Seal for the 6 mm piston rod of a compact air cylinder; 5,000 a year. Datum: the floor of its seat, z = 0, which is the end of the rod's bush. Outside air is toward +z.

- Seat: 10 mm bore, 3.9 mm deep, opening to 10.6 mm at the mouth. A groove 11 mm across runs from z = 2.4 to 2.9, with a square outer wall and a ramp on the inner side.
- Rod: 5.96 mm, polished, sliding 20 mm at up to 500 mm/s. Its end is 5.5 mm across, and its edges are ramped.
- Pressure comes from z = 0: 10 bar working, 15 bar proof.
- Dust on the rod must stay outside.
- The seal is pushed in from outside, and nothing else covers or holds it.
- Greased once, never again.

One piece has to seal twice, wipe the rod and hold itself in, so I mould it in TPU, which is tough enough to act as its own retainer.

Two lips face the pressure. The inner one is 5.7 mm free on a 5.96 mm rod, the outer one 10.3 mm in a 10 mm bore, so each starts with about 0.14 mm of press, and air spreads them further. At the other end a 5.8 mm wiper scrapes the rod. The whole seal ends 0.1 mm inside the seat's mouth.

A 10.9 mm bead snaps into the groove, ramped on the way in and square toward the outside. At 15 bar the thrust is 1.5 MPa × 50.6 mm² = 76 N; over the bead's 14.8 mm² ledge that is 5 MPa, to be proved on test. The mould parts and is gated at the bead, so no flash or gate mark touches a lip.

The model, in OpenSCAD:

```openscad
// Rod seal. The sealing lips face the piston at z = 0, the wiper faces out. The bead snaps into the cap and has to hold 15 bar.

$fn = 96;

AIR_ROOM_AT = 7.9;
ROD_BUSH_L = 4;
ROD_BUSH_AT = AIR_ROOM_AT - ROD_BUSH_L;
CATCH_AT = 1;

// Half of a round piece's section, from [diameter, z] pairs.
module half_section(points) {
    polygon([for (p = points) [p[0] / 2, p[1]]]);
}

ROD_SEAL_LIPS = [[6.2, 1.3], [5.7, 0.2], [6.4, 0.2], [7.4, 1.3], [8.6, 1.3], [9.5, 0.2], [10.3, 0.2], [9.9, 1.3]];
ROD_SEAL_BEAD = [[9.9, 1.6], [10.9, 2.4], [10.9, ROD_BUSH_AT - CATCH_AT], [9.9, ROD_BUSH_AT - CATCH_AT]];
ROD_SEAL_WIPER = [[9.9, 3.8], [8, 3.8], [7.6, 3.2], [7, 3.2], [6.4, 3.8], [5.8, 3.8], [6.3, 3]];

module seal() {
    rotate_extrude()
        half_section(concat(ROD_SEAL_LIPS, ROD_SEAL_BEAD, ROD_SEAL_WIPER));
}

seal();
```
